Close the top of a stove's insulation space, and of the air gap inside it, with one piece that lets the hot parts grow.

Datum: the shell's upper edge and the stove's axis. The shell is 242 mm outside, 241 mm inside. The cast top sits over it with a skirt of 246 mm bore and presses down with 420 N, pot included. From its seat the top's underside slopes to 10.5 mm lower at radius 67 mm, where a collar 134 mm across reaches 21 mm below the seat. Three bosses, ending 3 mm below the seat at radius 113 mm, one at the front and the others at 120°, press on nuts whose heads lie at −3 mm; M4 screws pass through.

The jacket round the air gap has a 138 mm bore and ends at −17.3 mm. The liner, of 304 stainless and 122 mm outside, passes through; it reaches 800 °C and has air holes up to −36.7 mm, which must stay open. 50,000 a year.

Nothing here may be welded to the hot liner or jacket, so the ring is clamped between top and shell and only slides on the other two. It is drawn from 0.5 mm 430 stainless; bore and screw holes are punched last.

The outer rim, 244 mm across, lies on the shell's edge inside the top's skirt. Next to it, a flat land 3 mm lower lies between bosses and nuts. From there the ring slopes inward below the top, then drops as a plug round the collar.

The plug is 137.4 mm outside, 0.3 mm clear of the jacket all round, and reaches 12.7 mm into it. Its floor stays 6.7 mm above the air holes.

The 124.2 mm bore leaves 1.1 mm round the cold liner. At 800 °C the liner's radius grows by 0.86 mm, and the ring's by about 0.3 mm if it reaches 500 °C. That leaves about 0.5 mm, and less while the fire is being lit, since the liner heats first, but still 0.2 mm even if the ring stays cold. A gap of 0.6 mm would be too small: with the ring at 200 °C, which adds only 0.1 mm, the bore would be about 0.15 mm too tight all round, and the ring would bind on the liner. The bore still needs a hot test.

The part in FreeCAD (millimetres):

```python
"""Cap ring. Heights count from the rim's upper face, 0.5 mm above the shell's edge."""

import math

import FreeCAD as App
import Part
from FreeCAD import Vector

SHEET, THIN = 1, 0.5
SHELL_R = 121
BORE_R = SHELL_R - THIN
SKIRT_R = 123
SCREWS = 3
SCREW_AT = -90
SCREW_R = 113
SCREW_HOLE = 4.5
BOSS_H = 3
LINER_R = 60
AIR_GAP = 8
JACKET_R = LINER_R + SHEET + AIR_GAP
CAP_BORE, PLUG_R, PLUG_H = LINER_R + SHEET + 1.1, JACKET_R - THIN - 0.3, 30  # the liner's radius grows by 0.86 mm, before the ring is hot
CAP = [(CAP_BORE, -PLUG_H), (PLUG_R, -PLUG_H), (PLUG_R, -13), (SCREW_R - 6, -BOSS_H), (BORE_R - 2.5, -BOSS_H), (BORE_R - 1.2, 0), (SKIRT_R - 1, 0)]
CAP_BENDS = [2, 3, 10, 1, 2]


def bend(a, b, c, r, t):
    """Start, middle and end of the bend at b, on the face t below the upper one."""
    h0 = math.atan2(b[1] - a[1], b[0] - a[0])
    h1 = math.atan2(c[1] - b[1], c[0] - b[0])
    mid = (h0 + h1) / 2
    side = math.copysign(1, h1 - h0)
    reach = side * r / math.cos((h1 - h0) / 2)
    x, z = b[0] - reach * math.sin(mid), b[1] + reach * math.cos(mid)
    k = side * r + t
    return [Vector(x + k * math.sin(h), 0, z - k * math.cos(h)) for h in (h0, mid, h1)]


def dished(points, bends, t):
    """A round pressing whose upper face runs outward through the points, level at both ends."""
    corners = list(zip(points, points[1:], points[2:], bends))
    (x0, z0), (x1, z1) = points[0], points[-1]

    first = at = Vector(x0, 0, z0)
    profile = []
    for a, b, c, r in corners:
        start, mid, end = bend(a, b, c, r, 0)
        profile += [Part.LineSegment(at, start), Part.Arc(start, mid, end)]
        at = end
    upper, lower = Vector(x1, 0, z1), Vector(x1, 0, z1 - t)
    profile += [Part.LineSegment(at, upper), Part.LineSegment(upper, lower)]
    at = lower
    for a, b, c, r in reversed(corners):
        start, mid, end = bend(a, b, c, r, t)
        profile += [Part.LineSegment(at, end), Part.Arc(end, mid, start)]
        at = start
    last = Vector(x0, 0, z0 - t)
    profile += [Part.LineSegment(at, last), Part.LineSegment(last, first)]

    face = Part.Face(Part.Wire([curve.toShape() for curve in profile]))
    return face.revolve(Vector(0, 0, 0), Vector(0, 0, 1), 360)


cap = dished(CAP, CAP_BENDS, THIN)
for i in range(SCREWS):
    angle = math.radians(SCREW_AT + i * 360 / SCREWS)
    foot = Vector(SCREW_R * math.cos(angle), SCREW_R * math.sin(angle), -PLUG_H)
    cap = cap.cut(Part.makeCylinder(SCREW_HOLE / 2, PLUG_H, foot))

result = cap
Part.show(result)
```
